Design the frame that carries a robot's scrubbing roller and its drive.
- Datum: floor under the roller's axis; x across, y rearward, z up.
- Roller: 64 mm across, 350 long, axis at z 32. It must come out to the right without tools.
- Left bearing housing: 32 mm spigot, three M3 screws on a 41 mm circle.
- Motor, on the left: shaft at y −74, z 46, four M4 screws on a 27 mm square; its belt needs tightening.
- Swings on two M6-threaded pivots at x ±190, y −122, z 56, up 9.5° and down 4.5°.
- A fixed plate lies above at z 100, open within x ±128, y −61 to 41.
- An actuator lifts near the middle, at y −15, with up to 200 N. Its bracket stands on the web, on two M4 clinch studs at x −27.3, y −23 and −7.
- A hood, top at z 69.5, hangs on four screws at x ±112, y −30 and 26; its 32 mm stub rises at x −66.
- Two spray nozzles screw into the web with M6 threads at x ±88, y −35.
- M3 screws hold a skid inside the left arm, at y ±25, z 15.5, and the belt's cover outside it, at y −43.5, z 40.2 and y −31.7, z 38.
- Constant spray. 2,000 a year.

One folded sheet keeps both bearings, the motor and the pivots in line without welding. I use 3 mm stainless because it is always wet. A web lies across at z 70 to 73, with an arm bent down at each end.

Height is tight: with the deck fully up, the web's rear edge stops about 1.7 mm below the fixed plate. So the web can't be deepened upward, and I stiffen it with flanges bent down in front and behind, 17 mm deep in all. If both ends jam, 200 N in the middle of 380 mm gives 19 N m and about 42 MPa there, and about 50 MPa beside the hole for the hood's stub, where the front flange ends.

The right arm has a passage 66 mm wide, so the roller slides out with 1 mm to spare each side. Its top edge lies only 2 mm below the arm's bend, and folding would pull it out of shape, so the flat sheet gets the passage only 54 mm wide, which keeps its edge 8 mm from the bend. After folding it is milled out to 66 mm, with the frame held in the jig for the holes. Two M5 threads beside it take thumb screws for the plate that closes it.

The left arm has the housing's hole and tapped M3 holes. The motor's holes are slots with 2 mm of travel, which tension the belt. Holes are drilled and tapped in a jig.

CAD program (CadQuery, mm):

```python
"""Deck frame."""

import math
import cadquery as cq

SIDES = (-1, 1)
CLEAR = {3: 3.4, 4: 4.5, 5: 5.5, 6: 6.6}  # clearance holes by thread; tapped holes and those for clinch studs are drawn at the thread's size
BRACKET_T = 3
FOOT_X = 20
FOOT_PITCH = 16
EYE_OFF = 7.3
ROLLER_D = 64
ROLLER_Z = ROLLER_D / 2
ARM_X, WEB_Z, WEB_Y = 190, 70, (-46, 32)
PIVOT_Z = 56
DECK_PIVOT_Y = -122
SPIGOT_D = 32
HOOD_SCREWS, HOOD_HOLE = [(s * 112, y) for s in SIDES for y in (-30, 26)], 3.8
NOZZLES = [(s * 88, -35) for s in SIDES]
SKID_SCREWS = [(s * 25, 15.5) for s in SIDES]
ROLLER_WAY, THUMB_SCREWS = 66, [(-45, 50), (40, 56)]  # the roller slides out through the right arm
HOUSING_D = 32
HOUSING_PCD = 41
BELT_CENTRES = 75.6
MOTOR_Z = 46
MOTOR_PITCH = 27
MOTOR_Y = -math.sqrt(BELT_CENTRES**2 - (MOTOR_Z - ROLLER_Z) ** 2)
DECK_LUG_Y = -15
COVER_SCREWS = (-0.5, 12)
BIN_X = 66


def slab(x, y, z):
    """The box between two values of each coordinate."""
    return cq.Workplane("XY", origin=(x[0], y[0], z[0])).box(x[1] - x[0], y[1] - y[0], z[1] - z[0], centered=False)


def flange(a, b, out, t, reach):
    """Bends a flange off the sheet's edge a-b (on the hollow face), which leads along out and turns down. The inside radius is t; reach is the straight leg."""
    a, b, out = cq.Vector(*a), cq.Vector(*b), cq.Vector(*out)
    section = cq.Plane(origin=(a + b) / 2, xDir=out, normal=out.cross(cq.Vector(0, 0, 1)))
    c = math.sqrt(0.5)
    return (
        cq.Workplane(section)
        .moveTo(0, 0)
        .threePointArc((t * c, t * c - t), (t, -t))
        .lineTo(t, -t - reach)
        .lineTo(2 * t, -t - reach)
        .lineTo(2 * t, -t)
        .threePointArc((2 * t * c, 2 * t * c - t), (0, t))
        .close()
        .extrude((b - a).Length / 2, both=True)
    )


def housing_holes():
    return [
        (HOUSING_PCD / 2 * math.sin(k * math.tau / 3), ROLLER_Z + HOUSING_PCD / 2 * math.cos(k * math.tau / 3))
        for k in range(3)
    ]


def cover_screws():
    """Screws on the belt line, measured from midway between the pulleys."""
    along = [COVER_SCREWS[0] + s * COVER_SCREWS[1] / 2 for s in SIDES]
    return [
        (MOTOR_Y / 2 - MOTOR_Y * d / BELT_CENTRES, (MOTOR_Z + ROLLER_Z) / 2 + (ROLLER_Z - MOTOR_Z) * d / BELT_CENTRES)
        for d in along
    ]


t, top, nose, (ahead, back) = BRACKET_T, WEB_Z - BRACKET_T - 1, DECK_PIVOT_Y - 11, WEB_Y
front = [(nose, top), (nose, PIVOT_Z - 8), (MOTOR_Y - 18, 25), (MOTOR_Y + 15, 25)]
arms = {
    -1: (ahead, [(back, top), *front, (-28, 10), (back, 10)]),
    1: (-56, [(49, top), *front, (-42, 14), (0, 14), (0, 46), (49, 46)]),
}

frame = slab((t - ARM_X, ARM_X - t), WEB_Y, (WEB_Z, WEB_Z + t)).union(
    slab((ARM_X - 27, ARM_X - t), (arms[1][0], 0), (WEB_Z, WEB_Z + t))
)
back_flange = flange((12 - ARM_X, back, WEB_Z), (ARM_X - 12, back, WEB_Z), (0, 1, 0), t, 11)
front_flange = flange((120 - ARM_X, ahead, WEB_Z), (ARM_X - 30, ahead, WEB_Z), (0, -1, 0), t, 11)
for leg in (back_flange, front_flange):
    frame = frame.union(leg.faces("<Z").edges("|Y").fillet(3))

for s, (start, outline) in arms.items():
    bend = flange((s * (ARM_X - t), start, WEB_Z), (s * (ARM_X - t), back, WEB_Z), (s, 0, 0), t, 2)
    arm = (
        cq.Workplane("YZ", origin=(s * ARM_X, 0, 0))
        .polyline(outline)
        .close()
        .extrude(s * t)
        .edges("|X")
        .filter(lambda e: e.Center().y < -1 or (e.Center().z < 20 and s < 0) or e.Center().y > back + 1)
        .fillet(7)
    )
    frame = frame.union(bend).union(arm)

# right arm
frame = (
    frame.copyWorkplane(cq.Workplane("YZ", origin=(ARM_X, 0, 0)))
    .pushPoints([(DECK_PIVOT_Y, PIVOT_Z)])
    .circle(6 / 2)
    .cutBlind(t)
    # cut 54 wide in the flat and milled to size after folding, as its top lies 2 mm below the bend
    .pushPoints([(0, ROLLER_Z - 15)])
    .slot2D(30 + ROLLER_WAY, ROLLER_WAY, 90)
    .cutBlind(t)
    .pushPoints(THUMB_SCREWS)
    .circle(5 / 2)
    .cutBlind(t)
)

# left arm
frame = (
    frame.copyWorkplane(cq.Workplane("YZ", origin=(-ARM_X, 0, 0)))
    .pushPoints([(DECK_PIVOT_Y, PIVOT_Z)])
    .circle(6 / 2)
    .cutBlind(-t)
    .pushPoints([(0, ROLLER_Z)])
    .circle((HOUSING_D + 0.3) / 2)
    .cutBlind(-t)
    .pushPoints(housing_holes() + cover_screws() + SKID_SCREWS)
    .circle(3 / 2)
    .cutBlind(-t)
    # the motor slides to tighten the belt
    .center(MOTOR_Y, MOTOR_Z)
    .circle(11)
    .cutBlind(-t)
    .rarray(MOTOR_PITCH, MOTOR_PITCH, 2, 2)
    .slot2D(2 + CLEAR[4], CLEAR[4])
    .cutBlind(-t)
)

# web
deck_lug_feet = [(-EYE_OFF - FOOT_X, DECK_LUG_Y + s * FOOT_PITCH / 2) for s in SIDES]
frame = frame.copyWorkplane(cq.Workplane("XY", origin=(0, 0, WEB_Z)))
for d, points in ((HOOD_HOLE, HOOD_SCREWS), (4, deck_lug_feet), (6, NOZZLES), (SPIGOT_D + 2, [(-BIN_X, 0)])):
    frame = frame.pushPoints(points).circle(d / 2).cutBlind(t)

result = frame
```
